- Keeps spray out where the feed wire leaves the back of a bus lamp, and keeps the wire off a metal edge.
- Datum: the flat plastic back of the lamp's cup, up being into the lamp.
- The wire leaves through a brass tubular rivet: 5 mm bore; flange 9 mm across and 0.5 mm thick below the datum; upper end curled outward, its top at +5.7.
- Wire: 2.8 mm over its PVC. It slides 1.5 mm down and 3.7 mm up from rest whenever a bulb is changed, moved by a spring of about 10 N.
- A 2.8 mm metal barrel on the wire dips to +4.9.
- Moving parts above come down to +8.2.
- Fitted from behind by hand, without glue.
- -40 to +40 °C, salt, and warmth from an 18 W bulb.
- 60,000 a year.

It must squeeze through the rivet and stay supple in the cold, so it is EPDM rubber, compression moulded.

A 5 mm stem fills the rivet's bore. At its top a bead, 6 mm across, snaps over the curl and holds the seal without glue. The bead is the only undercut and is small enough to strip out of the mould. Its end is tapered for pushing in and stops at +6.75, clear of the moving parts.

Below, a 12 mm rim surrounds the rivet's flange. It is moulded 0.3 mm too high, so the bead pulls it tight against the plastic.

The bore is 3.2 mm, which lets the 2.8 mm barrel dip in freely. Only a lip 0.6 mm thick at the bottom grips the wire, by 0.15 mm a side, with a tapered lead-in. A full-length grip would drag on the wire against the spring.

The model, in CadQuery:

```python
"""Wire seal. z = 0 lies on the back of the cup, which the rim presses round the rivet's flange. The bead snaps onto the rivet's curl.
Only a thin lip with a lead-in grips the lead, so that the spring can move it."""

import cadquery as cq

CUP_DEPTH = 39
CUP_FLOOR = 3.2
PLAY = 0.3  # a side, between the rivet's flange and the rim round it
STRAP_T = 0.5
SOCKET_T = 0.5
RIVET_D = 6
RIVET_WALL = 0.5
RIVET_HEAD = 9
ROLL_H = 1.5
SEAL_D, SEAL_H, SEAL_BEAD_D, SEAL_BEAD_H, SEAL_BORE = 12, 1.4, 6, 1.2, 3.2
SEAL_LIP, SEAL_GRIP, SEAL_SQUEEZE = 0.6, 0.15, 0.3
LEAD_D = 2.8
LEDGE_Z = 50
BACK_Z = LEDGE_Z - CUP_DEPTH - CUP_FLOOR
SOCKET_Z = LEDGE_Z - CUP_DEPTH + STRAP_T
SPRING_Z = SOCKET_Z + SOCKET_T
GRIP = SPRING_Z - BACK_Z

bore, lip, stem, neck = SEAL_BORE / 2, LEAD_D / 2 - SEAL_GRIP, RIVET_D / 2 - RIVET_WALL, GRIP + ROLL_H - SEAL_GRIP
rim = RIVET_HEAD / 2 + PLAY
seal = (
    cq.Workplane("XZ")
    .polyline([
        (bore, 0), (lip, SEAL_LIP - SEAL_H), (lip, -SEAL_H), (SEAL_D / 2, -SEAL_H), (SEAL_D / 2, SEAL_SQUEEZE),
        (rim, SEAL_SQUEEZE), (rim, -RIVET_WALL), (stem, -RIVET_WALL), (stem, neck), (SEAL_BEAD_D / 2, neck),
        (SEAL_BEAD_D / 2, neck + SEAL_BEAD_H / 4), (stem - SEAL_GRIP, neck + SEAL_BEAD_H), (bore, neck + SEAL_BEAD_H),
    ])
    .close()
    .revolve(360, (0, 0, 0), (0, 1, 0))
)

result = seal
```
